- Small wheel on which a 46 g toy quadcopter stands, lands and runs along hard floors. It isn't driven.
- Datum: the wheel's axis, 3.5 mm above the floor.
- It runs in a plastic fork: two cheeks 1.1 mm thick, 3.7 mm apart, under a roof 3.8 mm above the axis.
- Each cheek has a 1.8 mm round seat on the axis, open below through a sprung throat of 1.4 mm. The wheel is pushed in from there by hand.
- Load: 0.11 N standing; the whole craft may land on one wheel from 1 m.
- No lubrication; dust and hair on the floor.
- 400,000 a year.

The wheel runs dry in a plastic seat, so it is acetal, which slides well and wears little. Wheel and axle are one moulding, since a separate steel pin would be one more piece to fit in each fork.

The axis height fixes the diameter at 7 mm, which leaves 0.3 mm under the fork's roof. The wheel is 3.3 mm wide and has 0.2 mm to each cheek. Stubs of 1.6 mm stand out 1.3 mm on both sides and end level with the cheeks' outer faces. They snap through the 1.4 mm throat and turn with 0.2 mm of play in the 1.8 mm seat.

The tread is crowned by 0.7 mm, so it touches the floor near its middle and turns easily when the craft swings round. A ring-shaped recess in each face, 1.15 mm deep, leaves a 1 mm web and a thin rim, so the tread hardly sinks as it cools. The hub inside the recesses is still 2.8 mm thick and may hold a small void.

The part in CadQuery (millimetres):

```python
"""Roller, drawn lying on its side: its axis is Z, and the origin is at its middle."""

import cadquery as cq

LEAD_IN = 0.3
ROLLER_D, ROLLER_W, ROLLER_CROWN = 7, 3.3, 0.7
ROLLER_RECESS_R, ROLLER_RECESS = 1.9, (1, 1.15)  # radius; width and depth
STUB_D, STUB_L = 1.6, 1.3


def make_roller():
    rim = [(ROLLER_D / 2 - ROLLER_CROWN * k * k, k * ROLLER_W / 2) for k in (-1, 0, 1)]
    roller = (
        cq.Workplane("XZ")
        .moveTo(*rim[0])
        .threePointArc(rim[1], rim[2])
        .lineTo(0, ROLLER_W / 2)
        .lineTo(0, -ROLLER_W / 2)
        .close()
        .revolve(360, (0, 0, 0), (0, 1, 0))
    )
    stub = (
        cq.Workplane("XY")
        .cylinder(ROLLER_W + 2 * STUB_L, STUB_D / 2)
        .faces("|Z")
        .edges()
        .chamfer(LEAD_IN / 2)
    )
    profile = (
        cq.Sketch()
        .push([(ROLLER_RECESS_R, (ROLLER_RECESS[1] - ROLLER_W) / 2)])
        .trapezoid(*ROLLER_RECESS, 85)
        .reset()
        .vertices(">Y")
        .fillet(ROLLER_RECESS[0] / 4)
        .reset()
    )
    recess = cq.Workplane("XZ").placeSketch(profile).revolve(360, (0, 0, 0), (0, 1, 0))
    return roller.union(stub).cut(recess).cut(recess.mirror("XY"))


result = make_roller()
```
